On an 8 mm gear shaft in a robot's wrist, a bevel wheel and two ball bearings 688 (8 × 16 × 5 mm) must be kept apart. From the end of the wheel's hub, the first bearing lies at 11 to 16 mm and the second at 27 to 32 mm, so there are two equal gaps. The wheel pushes toward the bearings with 70 N. The bearings' inner rings are 10.6 mm across at the face, and their outer rings, which stand still, begin at 13.4 mm. Everything runs in grease. Two spacers go into each arm, 800 a year.

Both gaps are 11 mm, so one sleeve serves for both and can't be mixed up.

It must press on the inner rings only. With an outside diameter of 10.4 mm it stays just within their faces and 1.5 mm clear of the standing outer rings. The 8.1 mm bore slides over the shaft with 0.05 mm a side; the bearings do the centring, so no closer fit is needed.

The wall of 1.15 mm has 33 mm² of section, and 70 N on that is only 2 MPa. Strength therefore doesn't choose the steel. Free-cutting steel does well here, because it turns quickly and with short chips. The length places the wheel and the bearings, so both ends are faced, and tumbling removes the burrs that would tilt a ring.

The part in build123d (millimetres):

```python
"""Inner sleeve."""

import math
from build123d import *

def box(u0, u1, v0, v1, r):
    return [(u0, v0, r), (u1, v0, r), (u1, v1, r), (u0, v1, r)]


def outline(corners, grow=0):
    """A closed wire through corners (u, v, radius), counter-clockwise, grown outward by so much."""
    runs = []
    for a, b, c in zip(corners[-1:] + corners[:-1], corners, corners[1:] + corners[:1]):
        p = Vector(*b[:2])
        come, go = (p - Vector(*a[:2])).normalized(), (Vector(*c[:2]) - p).normalized()
        turn = math.atan2(come.cross(go).Z, come.dot(go))
        out = Vector(come.Y + go.Y, -come.X - go.X).normalized()
        p += out * (grow / math.cos(turn / 2))
        r = max(b[2] + (grow if turn > 0 else -grow), 1) if len(b) > 2 and b[2] else 0
        leg, rise = r * math.tan(abs(turn) / 2), math.copysign(r / math.cos(turn / 2) - r, turn)
        runs.append((p - come * leg, p - out * rise, p + go * leg))
    edges = []
    for run, following in zip(runs, runs[1:] + runs[:1]):
        if (run[2] - run[0]).length > 1e-6:
            edges.append(Edge.make_three_point_arc(*run))
        if (following[0] - run[2]).length > 1e-6:
            edges.append(Edge.make_line(run[2], following[0]))
    return Wire(edges)


def turned(profile, face=Location(), angle=360):
    """A profile of corners (r, z, radius) revolved about the face's z."""
    return Solid.revolve(Face(outline(profile)).moved(Rot(90, 0, 0)), angle, Axis.Z).moved(face)


SLEEVE_L = 11
INNER_SLEEVE = box(4.05, 5.2, 0, SLEEVE_L, 0)
profile = INNER_SLEEVE

with BuildPart() as part:
    add(turned(profile))

result = part.part
```
